A small servo drives the scissor blades of a tea-picking head. It needs a cover against rain, sap and leaf bits, through which a fitter can see whether the drive is fouled. Ten a year.

Datum: the centre line of the head plate's front face, with z = 0 where the blades meet.
- The plate is 52 mm wide at z = 4, widens to 72 mm at z = 34 and stays so above.
- M3 threads in it at x = ±30, z = 76 and 100.
- The drive reaches 71 mm forward and up to z = 57. It is 46 mm wide at the bottom.
- The blades swing below, up to z = 2.8, and must stay free.
- The servo's lead ends in a panel socket with an M20 thread, 12 mm long from the wall's outer face, with a nut 26 mm across flats. Its plug comes from above.
- The cover must come off forwards with one hex key.

The drive must stay visible, and ten covers a year pay for no mould, so this is printed in clear resin with walls of 1.6 mm.

Seen from the front it follows the plate's outline, so nothing sticks out to catch shoots. In depth it has a step. Up to z = 64 it is 74 mm deep, which leaves 1.4 mm before the drive's furthest swing. Above that it needs to house only the socket and lead, and 36 mm is enough. It is open at the back, where the plate closes it, and below, where it ends at z = 3.8, 1 mm over the blades.

The socket sits in a 20.4 mm hole in the top at z = 124, midway between plate and front wall, so its nut has room.

Four 10 mm posts reach back to the plate. Each is bored 6.6 mm from the front and leaves 3 mm under the screw head, so short M3 screws do and the resin is clamped right against the plate.

CAD program (build123d, mm):

```python
"""Splash cover."""

from functools import cache
from build123d import *

BACK = (0, 1, 0)
FRONT = (0, -1, 0)
DOWN = (0, 0, -1)
ON_BASE = (Align.CENTER, Align.CENTER, Align.MIN)
CLEAR = {3: 3.4, 4: 4.5, 5: 5.5, 6: 6.6, 8: 9, 10: 11}
HEAD_BACK = 21
HEAD_W = 72
HEAD_T = 15
THRUST_WASHER = (8.2, 18, 1)
BLADE_T = 2.8
GUARD_CHIN, GUARD_STEP, GUARD_TOP, GUARD_D, GUARD_WALL, GUARD_BOLTS = (52, 34), 64, 124, (74, 36), 1.6, (30, (76, 100))  # chin: wide, high; depth below and above the step
HEAD_FRONT = -HEAD_BACK - HEAD_T
HEAD_FOOT = BLADE_T + THRUST_WASHER[2]
GLAND_D = 20


def aim(spot, way):
    """The place at spot whose z points along way."""
    return Plane(origin=spot, z_dir=way).location


def bore(spots, way, d, depth):
    with Locations(*[aim(spot, way) for spot in spots]):
        Cylinder(d / 2, depth, align=ON_BASE, mode=Mode.SUBTRACT)


def boss(spots, way, d, height):
    with Locations(*[aim(spot, way) for spot in spots]):
        Cylinder(d / 2, height, align=ON_BASE)


def both(half):
    return (-half, half)


def outline(points, radius=0):
    """A closed outline; its corners are rounded only if a radius is given."""
    turning = sum(a[0] * b[1] - b[0] * a[1] for a, b in zip(points, points[1:] + points[:1]))
    with BuildSketch() as face:
        Polygon(*(points if turning > 0 else points[::-1]), align=None)
        if radius:
            fillet(face.vertices(), radius)
    return face.sketch


def symmetric(half):
    return half + [(-u, v) for u, v in reversed(half) if u]


GUARD_SCREWS = [(x, z) for x in both(GUARD_BOLTS[0]) for z in GUARD_BOLTS[1]]


def head_outline(top, inset=0):
    """Seen from the front: it narrows toward the blades."""
    return symmetric([(GUARD_CHIN[0] / 2 - inset, HEAD_FOOT), (HEAD_W / 2 - inset, GUARD_CHIN[1]), (HEAD_W / 2 - inset, top - inset)])


GUARD_EAR, GUARD_SOCKET_Y = 3, HEAD_FRONT - (GUARD_D[1] - GUARD_WALL) / 2


@cache
def make_splash_cover():
    """Open below, where the blades swing; the servo's socket sits in its top. The plate's front face lies at y = -36, and forward is -y."""
    wall, (deep, shallow) = GUARD_WALL, GUARD_D
    with BuildPart() as cover:
        for top, depth in ((GUARD_STEP, deep), (GUARD_TOP, shallow)):
            extrude(Plane.XZ.offset(-HEAD_FRONT) * outline(head_outline(top)), amount=depth)
        for top, depth in ((GUARD_STEP, deep), (GUARD_TOP, shallow)):
            extrude(Plane.XZ.offset(-HEAD_FRONT) * outline(head_outline(top, wall)), amount=depth - wall, mode=Mode.SUBTRACT)
        boss([(x, HEAD_FRONT, z) for x, z in GUARD_SCREWS], FRONT, 10, shallow)
        bore([(x, HEAD_FRONT - shallow, z) for x, z in GUARD_SCREWS], BACK, 6.6, shallow - GUARD_EAR)
        bore([(x, HEAD_FRONT - shallow, z) for x, z in GUARD_SCREWS], BACK, CLEAR[3], shallow)
        bore([(0, GUARD_SOCKET_Y, GUARD_TOP)], DOWN, GLAND_D + 0.4, wall)
    return cover.part


result = make_splash_cover()
```
